A knee brace needs the flat link that joins its hinge shaft to an adjustable thigh slider and stops the knee at 0 and 120°, with 20 N m on either stop; 20 a year, worn against sweat. Taking the knee axis as datum, with x forward and y up the thigh, the shaft offers a 7.96 mm square, 2.8 mm long, with 1 mm corners and its front upper corner cut off by 1.7 mm; a 12 mm collar lies on one side and a 12 mm washer under an M4 screw on the other. Two 6 mm pins on the lower link, at radius 22.5 mm, stand at 60° and 240° from x when the leg is straight and swing 120° clockwise as it bends, while the slider has a channel 26.7 mm wide and two M4 clamp screws, 25 mm apart, which must be able to sit anywhere from y = 70 to 145 mm.

The stops decide this part. At 20 N m each pin pushes with 20 / 0.045 = 444 N, so I let the pins run in two arc slots, 6.6 mm wide, whose ends are the stops.

Between the slots' ends a neck of 16.4 mm remains. In 3 mm sheet it sees at most 20,000 / (3 × 16.4² / 6) = 149 MPa, which 6061-T6 carries. The head's 30 mm radius leaves 4.2 mm outside the slots.

The bar is 26 mm wide, for 0.7 mm of play in the slider's channel, and reaches 190 mm above the axis. One slot, 4.5 mm wide from y = 68 to 147 mm, takes both clamp screws and ends their travel.

Laser cutting gives the whole outline without tooling. The 8 mm square is broached from a round pilot for a close fit, and its cut corner allows one way on. A plain square broach would clear that corner out too, so one corner of the broach is first ground off by the same 1.7 mm, along its whole length. At 3 mm the sheet is thicker than the square is long, so the washer clamps the bar. Black anodising protects it from sweat.

The model, in build123d:

```python
"""Thigh bar."""

import math
from build123d import *

FLEXION = 120  # from the straight leg
CLEAR = {1.6: 1.8, 2: 2.4, 3: 3.4, 4: 4.5}  # clearance holes
SQUARE = 8
SQUARE_HOLE_R = 0.8
SQUARE_KEY = 1.7  # one corner is cut off, so that the thigh bar fits one way only
BAR_T = 3
BAR_W = 26
BAR_HEAD_R = 30
BAR_FILLET = 8
THIGH_BAR_L = 190
STOP_R, STOP_ANGLES, STOP_SLOT_W = 22.5, (60, 240), 6.6  # two opposite pins take 20 N m as a couple, past the bearings
STOP_D = 6
SLIDER_SCREW_YS = (80, 105)
SLIDER_TRAVEL = (-10, 40)  # along the bar, to suit the thigh's length


def keyed_square(side, r):
    """The drive between the input shaft and the thigh bar."""
    h = side / 2
    with BuildSketch() as outline:
        RectangleRounded(side, side, r)
        Polygon((h - SQUARE_KEY, h), (h, h - SQUARE_KEY), (h, h), align=None, mode=Mode.SUBTRACT)
    return outline.sketch


def bar_outline(length):
    """A round head and a bar of this length along y."""
    with BuildSketch() as outline:
        Circle(BAR_HEAD_R)
        with Locations((0, length / 2)):
            RectangleRounded(BAR_W, abs(length), BAR_FILLET / 2)
        fillet(outline.vertices().filter_by(lambda v: abs(abs(v.X) - BAR_W / 2) < 0.01 and abs(v.Y) < BAR_HEAD_R), BAR_FILLET)
    return outline.sketch


outline, slack = bar_outline(THIGH_BAR_L), math.degrees((STOP_SLOT_W - STOP_D) / 2 / STOP_R)
drive, low, high = keyed_square(SQUARE, SQUARE_HOLE_R), SLIDER_SCREW_YS[0] + SLIDER_TRAVEL[0], SLIDER_SCREW_YS[1] + SLIDER_TRAVEL[1]
with BuildPart() as bar:
    with BuildSketch():
        add(outline)
        add(drive, mode=Mode.SUBTRACT)
        for angle in STOP_ANGLES:  # the slots' ends are the knee's two stops
            with BuildLine(mode=Mode.PRIVATE) as travel:
                CenterArc((0, 0), STOP_R, angle - FLEXION + slack, FLEXION - 2 * slack)
            SlotArc(travel.line.edge(), STOP_SLOT_W, mode=Mode.SUBTRACT)
        with Locations((0, (low + high) / 2)):  # the slider's two clamp screws run from end to end of this slot
            SlotOverall(high - low + 4, CLEAR[4], rotation=90, mode=Mode.SUBTRACT)
    extrude(amount=BAR_T)

result = bar.part
```
